The upper leg of a wooden walking toy is a rocking plate. A crank rod pushes its top, and a hanging bar at its front carries the foot.

- Hip joint at (0, 0), on a 2 mm steel rod.
- Front joint at (29, 0), on a 2 mm pin.
- Top joint 30 mm from the hip, 88 degrees round from the front joint, on a 2 mm pin.
- All three must turn freely without lubricant, once to and fro each second.
- The top joint takes up to 10 N from the crank rod.
- The space for this layer is 3.2 mm thick with 3 mm sheet. Sheet is supplied up to 3.3 mm thick; the collars that close the leg's joints are pushed on at assembly, over a slip of card that leaves the play. The foot plate moves in the same layer and comes within 7 mm of the hip's centre, on the side away from the top joint.
- It should be light and look like part of an animal's leg.
- 60,000 a year.

I laser-cut the plate from 3 mm plywood, which fills the 3.2 mm layer with 0.2 mm to spare. The thickest sheet, 3.3 mm, is 0.1 mm too thick for that layer, but the collars then sit further out and the slip of card still leaves the play. Its crossed plies keep the eyes from splitting, and the cut 2.2 mm holes run directly on the steel.

Each hole sits in an eye of 3.5 mm radius, so 2.4 mm of wood stands round it. At the hip that leaves about 3.5 mm to the foot plate at the closest. The two sides that meet at the hip are hollowed; the long side bulges by 3 mm, which gives the haunch its shape and makes room for a window.

The window saves weight and leaves every side at least 4.5 mm wide. The rod's 10 N at 30 mm is 300 N mm. Even if the rear side, 5.6 mm wide, carried all of it alone, the stress would be 300 / (3 x 5.6² / 6) = 19 MPa. Corners are rounded at the eyes and in the window, so cracks have nowhere sharp to start.

The part in CadQuery (millimetres):

```python
"""Triangle."""

from math import atan2, cos, degrees, radians, sin
import cadquery as cq

PLAY = 0.2  # in the pivots, and between the layers of the leg
PLY = 3
PIN_D = 2
PIVOT_D = PIN_D + PLAY
TRIANGLE_UP, TRIANGLE_OUT, TRIANGLE_ANGLE = 30, 29, 88
EYE_R, EYE_BLEND, TRIANGLE_BULGE, TRIANGLE_FLARE = 3.5, 1.5, 3, 2.2
TRIANGLE_WINDOW, WINDOW_BULGE, WINDOW_R = ((5.3, 4.2), (21.5, 4.4), (6, 20.5)), 0.9, 1


def polar(r, angle, origin=(0, 0)):
    return origin[0] + r * cos(radians(angle)), origin[1] + r * sin(radians(angle))


def heading(a, b):
    return degrees(atan2(b[1] - a[1], b[0] - a[0]))


def bowed(a, b, rise):
    """The middle and end of an arc from a to b that bows to the left by rise."""
    return polar(rise, heading(a, b) + 90, ((a[0] + b[0]) / 2, (a[1] + b[1]) / 2)), b


hip, front, top = (0, 0), (TRIANGLE_OUT, 0), polar(TRIANGLE_UP, TRIANGLE_ANGLE)
root = (-TRIANGLE_FLARE, -TRIANGLE_FLARE)
front_root, top_root = (front[0], -TRIANGLE_FLARE), (top[0] - TRIANGLE_FLARE, top[1])

# The corners where the outline runs into its round eyes are blended
triangle = (
    cq.Workplane("XY")
    .moveTo(*top)
    .threePointArc(*bowed(top, front, TRIANGLE_BULGE))
    .lineTo(*front_root)
    .threePointArc(*bowed(front_root, root, -TRIANGLE_FLARE))
    .threePointArc(*bowed(root, top_root, -TRIANGLE_FLARE))
    .close()
    .extrude(PLY)
    .pushPoints([hip, front, top])
    .circle(EYE_R)
    .extrude(PLY)
    .edges("|Z")
    .fillet(EYE_BLEND)
)

corner, right, upper = TRIANGLE_WINDOW
window = (
    cq.Workplane("XY")
    .moveTo(*upper)
    .threePointArc(*bowed(upper, right, WINDOW_BULGE))
    .threePointArc(*bowed(right, corner, -WINDOW_BULGE / 2))
    .threePointArc(*bowed(corner, upper, -WINDOW_BULGE / 2))
    .close()
    .extrude(PLY)
    .edges("|Z")
    .fillet(WINDOW_R)
)

pivots = cq.Workplane("XY").pushPoints([hip, front, top]).circle(PIVOT_D / 2).extrude(PLY)

result = triangle.cut(window).cut(pivots)
```
